We need the half-frame that stands between the front and rear doors of a two-seat aircraft and ties floor to roof. Two per aircraft, 200 a year; they meet on the centreline.

Datum: y from the centreline, z from the ground. The frame leans 9.2° aft. The hull's surface comes as a file; here it runs from z 324 to 2042 and just under 700 out. The skins' inner faces lie 3 inside this surface. At the belly a strap, which reaches 30 to each side of the centreline, lies inside the skin; its inner face is 3.9 inside the surface. Between z 681 and 1932 the doors' inner faces lie 4.6 inside the surface.

Through it pass a floor beam (y 210 to 255, z 510 to 650), a roof beam (y 95 to 145, z 1875 to 2015) and cables at y 110, z 490. The floor lies at z 650, 470 out. Two hinges, at z 810 and 1330, each need two M6 screws 14 apart, 29 inside the surface. The screws run square to the frame and meet it 5 higher, about z 815 and 1335. A latch tongue, 5 thick, sweeps 40 up and down about z 1060, 43 inside. Occupants pull 1.2 kN between the beams.

The half-frame is flat, takes welds and has many openings, so it is laser-cut from 4 mm 6061-T6. One shape serves both sides, because the other half is the same piece turned over.

Its outer edge follows the hull 3.07 mm inside the surface, and 3.97 mm at the belly strap. Beside the doors it steps back another 6 mm, measured toward the middle of the frame, which leaves about 3.4 to 4.5 mm to their inner faces.

The side band is about 100 mm deep, measured toward the middle of the frame. That leaves room inboard of the hinge holes and the latch slot. The slot is 6.6 mm wide for the 5 mm tongue and 120 mm long for its sweep. Below the floor the web reaches down to the belly, and above z 1855 it forms a header. These deep ends take most of the bending. The direct pull in the sides is small: 1.2 kN over at least 80 x 4 mm is 4 MPa.

Beam windows have 0.5 mm of play on every side, which a fillet weld still bridges. An extruded or bent beam 140 high can come 0.5 mm or more over size, and with only 0.1 mm of play it wouldn't go in. A 160 mm hole at y 120 passes the cables; a second one sits at y 420.

The model, in CadQuery:

```python
"""Door pillar. Hull, beams and planes are given in the aircraft's axes: x runs aft, y to starboard, z up.
The piece itself is drawn flat: its x is the aircraft's y, its y runs up the leaning frame from z 1012.4, and its z runs aft from the front face."""

import math
import cadquery as cq

BOND = 0.1  # glue line
CLEAR = {3: 3.4, 4: 4.5, 5: 5.5, 6: 6.6, 8: 9, 10: 11, 12: 13}
STARBOARD = (0, 1, 0)


def polar(radius, angle):
    return radius * math.cos(math.radians(angle)), radius * math.sin(math.radians(angle))


def bisect(items, x):
    """How many of the sorted items are not above x."""
    low, high = 0, len(items)
    while low < high:
        middle = (low + high) // 2
        if x < items[middle]:
            high = middle
        else:
            low = middle + 1
    return low


NOSE_X = -2675
TOP_LINE = [(NOSE_X, 945), (-2655, 1025), (-2595, 1118), (-2500, 1228), (-2310, 1412), (-2030, 1645), (-1745, 1850), (-1440, 2018), (-1150, 2042), (-300, 2042), (500, 2012),
            (920, 1992), (1685, 1955), (2235, 1905), (2850, 1850)]
KEEL_LINE = [(NOSE_X, 945), (-2662, 855), (-2615, 765), (-2520, 660), (-2390, 565), (-2210, 475), (-2000, 390), (-1800, 342), (-1500, 327), (-880, 322), (-410, 335), (-220, 385),
             (-95, 460), (160, 666), (440, 872), (820, 1025), (1260, 1140), (1760, 1280), (2515, 1470), (2850, 1560)]
WAIST_LINE = [(NOSE_X, 945), (-2300, 960), (-1800, 1010), (-900, 1120), (0, 1270), (900, 1500), (1800, 1630), (2850, 1720)]
HALF_WIDTH = [(NOSE_X, 0), (-2655, 100), (-2595, 195), (-2500, 280), (-2310, 390), (-2030, 495), (-1745, 565), (-1400, 620), (-900, 650), (-300, 645), (300, 605), (900, 530),
              (1500, 420), (2100, 295), (2850, 135)]
FULL_ABOVE = [(NOSE_X, 2), (-2300, 2.1), (-1700, 2.4), (-1000, 2.8), (500, 3), (2850, 3)]  # 2 is an ellipse, 4 nearly square
FULL_BELOW = [(NOSE_X, 2), (-2300, 2.3), (-1750, 3.1), (-900, 3.5), (300, 3.8), (1300, 3.8), (2850, 3)]
SPONSON = [(-2330, 380), (-1755, 825), (-1335, 935), (-490, 1008), (-205, 975), (340, 835), (-200, 370), (-2330, 330)]  # the raised flank, clockwise
SPONSON_PROUD, SPONSON_BEVEL = 50, 120
CREASES = [((-210, 1070), (2600, 1470)), ((445, 1500), (2700, 1700))]
CREASE_PROUD, CREASE_SPREAD = 16, 150
PYLON_TOP, PYLON_HALF = 2050, [(-450, 330), (600, 330), (1200, 240), (1500, 150), (1720, 60)]
PYLON_FADE = (1380, 1720)
HULL_POINTS, HULL_BAND = 40, 3  # points on half a section; sections to a strip of the surface


def along(line, x):
    """The value at x of a fair curve through the points of a line; it never overshoots them."""
    line, x = [(math.sqrt(u - NOSE_X), v) for u, v in line], math.sqrt(x - NOSE_X)  # so that the nose ends round
    k = min(max(bisect([p[0] for p in line], x) - 1, 0), len(line) - 2)

    def rate(i):
        i = min(max(i, 0), len(line) - 2)
        return (line[i + 1][1] - line[i][1]) / (line[i + 1][0] - line[i][0])

    p, q = (2 * a * b / (a + b) if a * b > 0 else 0 for a, b in ((rate(k - 1), rate(k)), (rate(k), rate(k + 1))))
    (x0, a), (x1, b) = line[k], line[k + 1]
    h = x1 - x0
    t = min(max((x - x0) / h, 0), 1)
    return (1 + 2 * t) * (1 - t) ** 2 * a + t * (1 - t) ** 2 * h * p + t * t * (3 - 2 * t) * b + t * t * (t - 1) * h * q


def ramp(v, soft=0.3):
    """0 below 0, 1 above 1, straight between, with rounded knees."""
    def knee(u):
        return max(u, 0) if abs(u) >= soft else (u + soft) ** 2 / (4 * soft)

    return knee(v) - knee(v - 1)


def relief(x, z):
    """How far the sponson and the tail's creases stand out of the flank."""
    proud = SPONSON_PROUD
    for (x0, z0), (x1, z1) in zip(SPONSON, SPONSON[1:] + SPONSON[:1]):
        proud *= ramp(((x - x0) * (z1 - z0) - (z - z0) * (x1 - x0)) / math.hypot(x1 - x0, z1 - z0) / SPONSON_BEVEL) if x0 != x1 else 1
    for (x0, z0), (x1, z1) in CREASES:
        off = (z - z0 - (x - x0) * (z1 - z0) / (x1 - x0)) / CREASE_SPREAD
        proud += CREASE_PROUD * ramp((x - x0) / 400) * (ramp(1 + off, 0.2) - ramp(off, 0.2))
    return proud


def half_section(x):
    """Evenly spaced points of the starboard half of a section, from keel to crown."""
    half, mid, top = along(HALF_WIDTH, x), along(WAIST_LINE, x), along(TOP_LINE, x)
    halves = ((mid - along(KEEL_LINE, x), along(FULL_BELOW, x)), (top - mid, along(FULL_ABOVE, x)))
    fine = []
    for k in range(721):
        across, up = math.sin(k * math.pi / 720), -math.cos(k * math.pi / 720)
        high, n = halves[up > 0]
        r = (abs(across) ** n + abs(up) ** n) ** (-1 / n)
        fine.append((half * r * across, mid + high * r * up))
    run = [0]
    for a, b in zip(fine, fine[1:]):
        run.append(run[-1] + math.dist(a, b))
    points = []
    for k in range(HULL_POINTS + 1):
        s = run[-1] * k / HULL_POINTS
        i = min(bisect(run, s) - 1, len(run) - 2)
        y, z = (a + (b - a) * (s - run[i]) / (run[i + 1] - run[i]) for a, b in zip(fine[i], fine[i + 1]))
        y += relief(x, z) * ramp(y / half * 2 - 0.6)
        if z > mid and x > PYLON_HALF[0][0]:
            z += (PYLON_TOP - top) * (1 - ramp((x - PYLON_FADE[0]) / (PYLON_FADE[1] - PYLON_FADE[0]))) * ramp((along(PYLON_HALF, x) - y) / 170 + 0.6)
        points.append(cq.Vector(x, y, z))
    return points


def hull_grid():
    """Rows of (point, outward normal) on the starboard half."""
    stations = [NOSE_X + (0.25 + 1.65 * k) ** 2 for k in range(16)] + list(range(-1970, 2900, 80))
    rows = [half_section(x) for x in stations]
    grid = []
    for i, row in enumerate(rows):
        before, after = rows[max(i - 1, 0)], rows[min(i + 1, len(rows) - 1)]
        ring = [cq.Vector(row[1].x, -row[1].y, row[1].z), *row, cq.Vector(row[-2].x, -row[-2].y, row[-2].z)]
        grid.append([(p, (ring[k + 2] - ring[k]).cross(after[k] - before[k]).normalized()) for k, p in enumerate(row)])
    return grid


def hull_rings(depth):
    """The sections that lie depth inside the outer shape."""
    wires = []
    for i, row in enumerate(grid := hull_grid()):
        half = [p - n * depth for p, n in row]
        if i in (0, len(grid) - 1):
            half = [cq.Vector(half[HULL_POINTS // 2].x, p.y, p.z) for p in half]
        ring = half + [cq.Vector(p.x, -p.y, p.z) for p in half[-2:0:-1]]
        wires.append(cq.Wire.assembleEdges([cq.Edge.makeSpline(ring, periodic=True, parameters=list(range(len(ring) + 1)))]))
    return wires


def hull_band(rings):
    """The strip of the surface through a few sections."""
    return next(f for f in cq.Solid.makeLoft(rings).Faces() if f.geomType() != "PLANE")


def hull_body(depth):
    rings = hull_rings(depth)
    bands = [hull_band(rings[k:k + HULL_BAND + 1]) for k in range(0, len(rings) - 1, HULL_BAND)]
    ends = [cq.Face.makeFromWires(rings[0]), cq.Face.makeFromWires(rings[-1])]
    return cq.Solid.makeSolid(cq.Shell.makeShell(bands + ends))


def flank(body, x, z):
    """The point of a hull body's starboard flank at x and z, with its outward normal."""
    inside = cq.Edge.makeLine(cq.Vector(x, 0, z), cq.Vector(x, 1500, z)).intersect(body)
    point = max((v.Center() for v in inside.Vertices()), key=lambda p: p.y)
    normal = body.facesIntersectedByLine((x, 0, z), STARBOARD, direction="AlongAxis")[0].normalAt(point).normalized()
    return point, normal if normal.y > 0 else normal * -1


def lining(plane, thickness, depth, reach=5000):
    """For a flat piece that lies on a plane: its greatest radius at each angle round the plane's origin, if both its faces stay inside the hull at that depth."""
    body = hull_body(depth)
    faces = []
    for level in (0, thickness):
        sheet = cq.Face.makePlane(reach, reach, plane.toWorldCoords((0, 0, level)), plane.zDir)
        points = []
        for edge in body.intersect(sheet).Edges():
            start, end = edge.paramAt(0.0), edge.paramAt(1.0)
            n = math.ceil(2 * edge.Length()) + 1
            spots = [start + (end - start) * k / n for k in range(n + 1)]
            points += [plane.toLocalCoords(p) for p in edge.positions(spots, mode="parameter")]
        ring = sorted((math.atan2(p.y, p.x), p.x, p.y) for p in points)
        ring = [ring[0], *(b for a, b in zip(ring, ring[1:]) if b[0] - a[0] > 1e-7)]
        faces.append([(ring[-1][0] - math.tau, *ring[-1][1:]), *ring, (ring[0][0] + math.tau, *ring[0][1:])])

    def radius(angle):
        c, s = polar(1, angle)
        pairs = (ring[(k := bisect(ring, (math.atan2(s, c),))) - 1:k + 1] for ring in faces)
        return min((x0 * y1 - x1 * y0) / (c * (y1 - y0) - s * (x1 - x0)) for (_, x0, y0), (_, x1, y1) in pairs)

    return radius


SPAR_H = 140
BRANCH_W = 50
BRANCH_Y = 120
ROOF_BEAM_TOP = 2015
SKIN_T = 0.8
DOOR_FRAME_T = 1.5
BED_T = 3
LINING = BED_T + BOND
UNDER_IN, DOOR_IN = LINING + SKIN_T, LINING + DOOR_FRAME_T
SKIN_LAP = 30
SILL_Z = 675
B_FOOT = (-1055, 675)
B_TOP = (-850, 1936)

FLOOR_Z = 650
BEAM_H = 140
BEAM_FLANGE = 45
BEAM_PLAY = 0.5  # on every side of a beam in its window, for the scatter of extrusion and bending; the weld bridges it
KEEL_Y = 255
HINGE_AHEAD, HINGE_REACH, HINGE_DEPTH, DOOR_FRAME_WEB = 45, 28, 29, 4
HINGE_Z = (810, 1330)
LATCH_Z = 1060
LATCH_AHEAD = 32
TONGUE_DEPTH = 36
TONGUE_T = 5
FRAME_DEPTH = BED_T + 0.07
UNDER_DEPTH = UNDER_IN + 0.07
CLEVIS_SCREWS = (-7, 7)


def polar_plate(radius, step=1.5):
    """The plate inside a closed line that is given as a radius for each angle."""
    points = [polar(radius(k * step), k * step) for k in range(round(360 / step))]
    return cq.Workplane("XY").spline(points, periodic=True, makeWire=True).extrude(DOOR_FRAME_WEB)


def between(x0, x1, y0, y1):
    return cq.Workplane("XY", origin=(x0, y0, 0)).box(x1 - x0, y1 - y0, DOOR_FRAME_WEB, centered=False)


def hinge_plane():
    """The front face of the frame that carries the rear door; its x is the aircraft's y, and it faces aft."""
    (x0, z0), (x1, z1) = B_FOOT, B_TOP
    lean = math.atan2(x1 - x0, z1 - z0)
    aft = cq.Vector(math.cos(lean), 0, -math.sin(lean))
    edge = cq.Vector(x0 + (x1 - x0) * (1000 - z0) / (z1 - z0), 0, 1000)
    return cq.Plane(edge - aft * (HINGE_AHEAD + HINGE_REACH + DOOR_FRAME_WEB), STARBOARD, aft)


def height_on(plane, z, level=0):
    """The y of a plane at which a face that lies level behind it has the height z."""
    return (z - plane.origin.z - plane.zDir.z * level) / plane.yDir.z


def striker_slot(plane):
    """The middle and the angle of the slot that the front door's latch swings its tongue into."""
    spot = plane.toWorldCoords((0, height_on(plane, LATCH_Z), -LATCH_AHEAD))
    point, normal = flank(hull_body(DOOR_IN), spot.x, spot.z)
    latch_x = plane.zDir - normal * plane.zDir.dot(normal)
    latch_y = latch_x.cross(normal)
    root = plane.toLocalCoords(point - normal * (0.16 + TONGUE_DEPTH + TONGUE_T / 2))
    aft, up = (plane.toLocalCoords(plane.origin + v) for v in (latch_x, latch_y))
    middle = root + aft * ((1.5 - root.z) / aft.z)
    return (middle.x, middle.y), math.degrees(math.atan2(up.y, up.x))


def hinge_holes(plane):
    body = hull_body(0)
    level = DOOR_FRAME_WEB + HINGE_REACH
    spots = [plane.toWorldCoords((0, height_on(plane, z, level), level)) for z in HINGE_Z]
    low, high = (flank(body, p.x, p.z)[0] - cq.Vector(0, HINGE_DEPTH, 0) for p in spots)
    axis = (high - low).normalized()
    holes = [plane.toLocalCoords(p + axis * s) for p in (low, high) for s in CLEVIS_SCREWS]
    return [(p.x, p.y) for p in holes]


def beam_hole(plane, y, width, low, high):
    """The window through a frame for a beam that runs along x."""
    heights = [height_on(plane, z, level) for z in (low - BEAM_PLAY, high + BEAM_PLAY) for level in (0, DOOR_FRAME_WEB)]
    return between(y - width / 2 - BEAM_PLAY, y + width / 2 + BEAM_PLAY, min(heights), max(heights))


plane = hinge_plane()
radius = lining(plane, DOOR_FRAME_WEB, FRAME_DEPTH)
floor, sill, rail, header = (height_on(plane, z) for z in (FLOOR_Z - 1, SILL_Z - 5, 1910, ROOF_BEAM_TOP - SPAR_H - 20))


def clear_of_doors(angle):
    v = polar(radius(angle), angle)[1]
    return radius(angle) - 6 * ramp((v - sill) / 70 + 1.3) * ramp((rail - v) / 70 + 1.3)


starboard_half = between(BOND / 2, 900, -1200, 1200)
cabin = polar_plate(lambda a: radius(a) - 100, 10).intersect(between(-900, 900, floor, header))
skin_lap = between(-1, SKIN_LAP + 1, -1200, floor).cut(polar_plate(lining(plane, DOOR_FRAME_WEB, UNDER_DEPTH)))
keel_notch = beam_hole(plane, KEEL_Y - BEAM_FLANGE / 2, BEAM_FLANGE, FLOOR_Z - BEAM_H, FLOOR_Z + 20)
roof_beam_hole = beam_hole(plane, BRANCH_Y, BRANCH_W, ROOF_BEAM_TOP - SPAR_H, ROOF_BEAM_TOP)
slot_middle, slot_angle = striker_slot(plane)

result = (
    polar_plate(clear_of_doors)
    .intersect(starboard_half)
    .cut(cabin)
    .cut(skin_lap)
    .cut(keel_notch)
    .cut(roof_beam_hole)
    .pushPoints([slot_middle])
    .slot2D(120, TONGUE_T + 1.6, slot_angle)
    .cutBlind(DOOR_FRAME_WEB)
    .pushPoints([(120, floor - 165), (420, floor - 135)])
    .circle(80)
    .cutBlind(DOOR_FRAME_WEB)
    .pushPoints(hinge_holes(plane))
    .circle(CLEAR[6] / 2)
    .cutBlind(DOOR_FRAME_WEB)
)
```
